- Middle member of a two-way hand stage. It rolls along x on a fixed rail and carries an upper carriage that rolls along y.
- Datum: this part's centre, level with the fixed rail's foot; z up.
- Fixed rail: 24 mm wide, 8 mm high. Each flank has nine 3 mm balls between four 2 × 44 mm rods, two of them in this part, centred at z = 4. A 5.2 × 1 mm strip behind the +y rods is pressed with 60 N.
- Upper carriage: needs the same rail section along y, foot at z = 13, for 39 mm rods.
- Each rail houses a 5 mm spindle and a 4 mm spring, 4.2 mm either side of centre.
- Under the roof, at z = 8.5: a thrust lug (front x = 15.75, y = −4.2) and a 2 mm pin for the spring (x = −13.95, y = 4.2).
- Blocks close the upper rail's ends, each on a seat 5.8 mm deep.
- A 0.5 mm plate on each x end of this part keeps its rods in: two M3 screws, at y = ±22.5, z = 7.6.
- Knock: 1.5 N m at the lower races.
- 300 a year.

Two crossed slides meet in this part, so carriage and upper rail are one piece: no joint between them can shift.

It is milled from 6061-T6 bar and black anodised, with the fits masked. Both pairs of channels run straight through, so a disc cutter reaches them. The hardened rods take the ball contacts; the aluminium only backs them.

- **Body, 44.4 × 50.8 mm:** it takes the 44 mm rods, and leaves a 5.8 mm ledge at each end of the 39.2 mm upper rail for the blocks.
- **Channels, 5.4 mm high:** a 1.2 mm land keeps each rod pair in its corners. The +y channel in the tunnel has no land and is 1.5 mm deeper, for the strip. Three M2.5 set screws press on it.
- **Roof, 4.5 mm:** the 60 N preload stresses it by 60 × 6.75 / (44.4 × 4.5² / 6) = 2.7 MPa, even without the rail's help.
- **Trough, 16 mm wide:** spindle and spring lie side by side in the upper rail. Its side walls keep 2 mm behind the channels.

The part in OpenSCAD (millimetres):

```openscad
// Saddle.

$fn = 96;
eps = 0.01;

// Both slides
WIDTH = 24;
TROUGH = 16;
RACE = 4;
GAP = 0.3;
TRAVEL = 12.7;

// X slide, below
X_PEDESTAL = 44.4;
X_CARRIAGE = 44.4;
X_SPAN = 50.8;
X_OFFSET = -4.4;
X_AHEAD = 2.35;
X_SCREW = [22.5, 7.6];
X_GIB_SCREWS = [-19, 0, 19];

// Y slide, on top
Y_PEDESTAL = 39.2;

PITCH = [[2, 0.4], [3, 0.5]];
TAP_DEPTH = 5.5;
PEDESTAL_H = 8;
TROUGH_Z = 1;
OVERRUN = 0.5;  // from each end of the rated travel to the stop
ROD_D = 2;
CHANNEL_W = 5.4;
LAND_W = 1.2;  // keeps the two rods of a channel in their corners
LAND_H = 1.1;
BALL_D = 3;
ROD_RISE = (CHANNEL_W - ROD_D) / 2;
ROD_REACH = sqrt(pow((BALL_D + ROD_D) / 2, 2) - pow(ROD_RISE, 2));
RACE_GAP = 2 * ROD_REACH - ROD_D;
TUNNEL_H = 8.5;
GIB_ROOM = 1.5;
DRIVE_Y = 4.2;  // spindle on one side of the trough, spring on the other
LUG_SCREWS = [10, 16];
LUG_SCREW_D = 2.5;
PIN_DEPTH = 5;
HOOK_D = 2;
BASE_L = 56;
SADDLE_H = 13;
BLOCK_T = (BASE_L - X_PEDESTAL) / 2;
BLOCK_SCREW_Y = 9.5;
SIDES = [-1, 1];

ENDS = [-X_AHEAD - OVERRUN, TRAVEL - X_AHEAD + OVERRUN];

// The thrust lug meets a block at the fixed rail's +x end at one end of the travel.
LUG_X = X_PEDESTAL / 2 - X_OFFSET - ENDS[1];

// The spring's pin meets a block at the fixed rail's -x end at the other.
HOOK_X = (HOOK_D - X_PEDESTAL) / 2 - X_OFFSET - ENDS[0];

GIB_WALL = (X_SPAN - WIDTH) / 2 - RACE_GAP - ROD_D - GIB_ROOM;

// Holes go down from a mouth at the origin.
module drill(d, depth) {
    translate([0, 0, -depth])
        cylinder(d = d, h = depth + eps);
}

module tap_blind(d, depth = TAP_DEPTH) {
    pitch = lookup(d, PITCH);
    drill(d, depth);
    drill(d - pitch, depth + 2 * pitch);
}

module pedestal_profile() {
    difference() {
        union() {
            difference() {
                translate([-WIDTH / 2, -eps])
                    square([WIDTH, PEDESTAL_H + eps]);
                for (side = SIDES)
                    translate([side * WIDTH / 2, RACE])
                        square([2 * ROD_D, CHANNEL_W], center = true);
            }
            translate([0, RACE])
                square([WIDTH - 2 * (ROD_D - LAND_H), LAND_W], center = true);
        }
        translate([-TROUGH / 2, TROUGH_Z])
            square([TROUGH, PEDESTAL_H]);
    }
}

module pedestal() {
    rotate([90, 0, 90])
        linear_extrude(Y_PEDESTAL, center = true)
            pedestal_profile();
}

module pedestal_holes() {
    for (end = SIDES, side = SIDES)
        translate([end * (Y_PEDESTAL + BLOCK_T) / 2, side * BLOCK_SCREW_Y, 0])
            tap_blind(2);
}

module tunnel_profile() {
    difference() {
        union() {
            translate([-WIDTH / 2 - RACE_GAP, 0])
                square([WIDTH + 2 * RACE_GAP, TUNNEL_H]);
            translate([GIB_ROOM / 2, RACE])
                square([WIDTH + 2 * (RACE_GAP + ROD_D) + GIB_ROOM, CHANNEL_W], center = true);
        }
        translate([-WIDTH / 2 - RACE_GAP - ROD_D, RACE])
            square([2 * LAND_H, LAND_W], center = true);
    }
}

// The tunnel, channels and screw holes of a carriage.
module carriage_cuts() {
    rotate([90, 0, 90])
        linear_extrude(X_CARRIAGE + 2 * eps, center = true)
            tunnel_profile();

    for (end = SIDES, side = SIDES)
        translate([end * X_CARRIAGE / 2, side * X_SCREW[0], X_SCREW[1]])
            rotate([0, end * 90, 0])
                tap_blind(3);

    for (x = X_GIB_SCREWS)
        translate([x, X_SPAN / 2, RACE])
            rotate([-90, 0, 0])
                drill(2.5, GIB_WALL + eps);

    // lug screws, through to the trough
    for (x = LUG_SCREWS)
        translate([LUG_X - x, -DRIVE_Y, TUNNEL_H])
            rotate([180, 0, 0])
                drill(LUG_SCREW_D, SADDLE_H + TROUGH_Z - TUNNEL_H + eps);

    translate([HOOK_X, DRIVE_Y, TUNNEL_H])
        rotate([180, 0, 0])
            drill(HOOK_D, PIN_DEPTH);
}

module y_on_saddle() {
    translate([0, 0, SADDLE_H])
        rotate([0, 0, -90])
            children();
}

module saddle() {
    difference() {
        union() {
            translate([-X_CARRIAGE / 2, -X_SPAN / 2, GAP])
                cube([X_CARRIAGE, X_SPAN, SADDLE_H - GAP]);
            y_on_saddle() pedestal();
        }
        y_on_saddle() pedestal_holes();
        carriage_cuts();
    }
}

saddle();
```
